At the back of an open wafer cassette, one of two mirrored uprights must stop ten 300 mm wafers, 0.775 mm thick, and carry their rear edges. Take the foot of its rear outer corner as datum, with x positive rearward, y towards the cassette's centre line at y 75, and z up: the wafer axis is at x -166, y 75, the undersides are at z 27 to 117 in 10 mm steps, and the notch points straight back. Plates at z 0 and 141 have holes for M4 screws at (-10, 11) and (-24, 17) and 3.1 mm holes for 3 mm dowels at (-4.5, 4.5) and (-29, 23). Rear edges arrive sagging about 0.3 mm and must not bounce against the wafer above; with the cassette on its back, the rims press on this upright with 6.8 N in all. A robot blade comes as far back as x -70. Bakes reach 120 °C, and 300 are made a year.

A stop on the centre line would meet the notch, so this post touches the rim 22 degrees to one side. With its mirrored partner it centres the wafer.

I mill it from 7075-T6 and hard anodise it. The section is a 17 x 20 mm back with an arm leaning in at 45 degrees. The arm also makes room for dowels 31 mm apart, so 0.1 mm of play turns the post by only 0.2 degrees.

Ten straight grooves, 6 mm high and 8 mm deep, have flat roots tangent to the 150 mm wafer radius. The tooth below carries the edge, and the one above limits its rise to 5.2 mm, against 9.2 mm to the next wafer. A 0.8 mm chamfer at the tooth tips lifts the sagging edge.

The arm's tips and the outer bend are rounded R3, and the hollow behind the arm R12. Both ends have blind M4 threads and reamed dowel seats, well clear of the first and last grooves.

The model, in build123d:

```python
"""Right post. Carries and stops the wafers' rear edge. Origin: foot of the rear outer corner."""

from build123d import *

DEPTH = 320
HEIGHT = 153
EASE = 0.5          # chamfer on the post's rear edges
WAFER_D = 300
WAFER_X = 154       # its axis, when it lies against the posts
SLOTS, PITCH, SLOT_H = 10, 10, 6
FIRST_LEDGE = 33
PLATE_T = 6
WALL_H = HEIGHT - 2 * PLATE_T
SLOT_ZS = [FIRST_LEDGE - PLATE_T + SLOT_H / 2 + i * PITCH for i in range(SLOTS)]
POST_SPAN, POST_W, POST_BACK, POST_ARM = 150, 20, 17, 25
POST_R = 3
KNEE_R = 12         # hollow behind the arm
TOOTH = 8
TOOTH_LEAD = 0.8    # chamfer that lifts a wafer's sagging rear edge onto the tooth, its size
STOP_ANGLE = 22     # the roots are tangent to the wafer this far off the centre line
STOP = Pos(WAFER_X - DEPTH, POST_SPAN / 2) * Rot(Z=-STOP_ANGLE) * Pos(WAFER_D / 2, 0)
M4 = 4
M4_CORE = 3.3
THREAD_DEPTH, CORE_DEPTH = 7.5, 9.5
POST_SCREWS = [(-10, 11), (-24, 17)]
DOWEL_PILOT = 2.8
DOWEL_PRESS = 2.98
REAM_DEPTH, PILOT_DEPTH = 6, 7
POST_DOWELS = [(-4.5, 4.5), (-29, 23)]


def end_holes(screws, dowels):
    """The blind M4 threads and dowel seats in both ends of the post."""
    with BuildPart() as holes:
        for z, align in ((0, Align.MIN), (WALL_H, Align.MAX)):
            inward = (Align.CENTER, Align.CENTER, align)
            with Locations(*[(x, y, z) for x, y in screws]):
                Cylinder(M4 / 2, THREAD_DEPTH, align=inward)
                Cylinder(M4_CORE / 2, CORE_DEPTH, align=inward)
            with Locations(*[(x, y, z) for x, y in dowels]):
                Cylinder(DOWEL_PRESS / 2, REAM_DEPTH, align=inward)
                Cylinder(DOWEL_PILOT / 2, PILOT_DEPTH, align=inward)
    return holes.part


def post_section():
    nose = -POST_BACK - POST_ARM
    with BuildSketch() as section:
        Polygon((0, 0), (0, POST_W), (-POST_BACK, POST_W), (nose, POST_W + POST_ARM),
                (nose, POST_ARM), (-POST_BACK, 0), align=None)
        with Locations(STOP * Pos(-TOOTH, 0)):
            Rectangle(POST_ARM, POST_SPAN, align=(Align.MAX, Align.CENTER), mode=Mode.SUBTRACT)
        corners = section.vertices()
        fillet([*corners.sort_by(Axis.X)[:2], corners.sort_by_distance((-POST_BACK, 0))[0]], POST_R)
        fillet(section.vertices().sort_by_distance((-POST_BACK, POST_W))[0], KNEE_R)
        chamfer(section.vertices().group_by(Axis.X)[-1], EASE)
    return section.sketch


with BuildPart() as post:
    extrude(post_section(), WALL_H)
    with Locations(*[STOP * Pos(Z=z) for z in SLOT_ZS]):
        Box(POST_ARM, POST_SPAN, SLOT_H, align=(Align.MAX, Align.CENTER, Align.CENTER), mode=Mode.SUBTRACT)
    with BuildSketch(Plane(STOP * Plane.YZ.offset(-TOOTH).location)):
        with Locations(*[(0, z) for z in SLOT_ZS]):
            Rectangle(POST_SPAN, SLOT_H + 2 * TOOTH_LEAD)
    extrude(amount=TOOTH_LEAD, taper=45, mode=Mode.SUBTRACT)
    add(end_holes(POST_SCREWS, POST_DOWELS), mode=Mode.SUBTRACT)

result = post.part
```
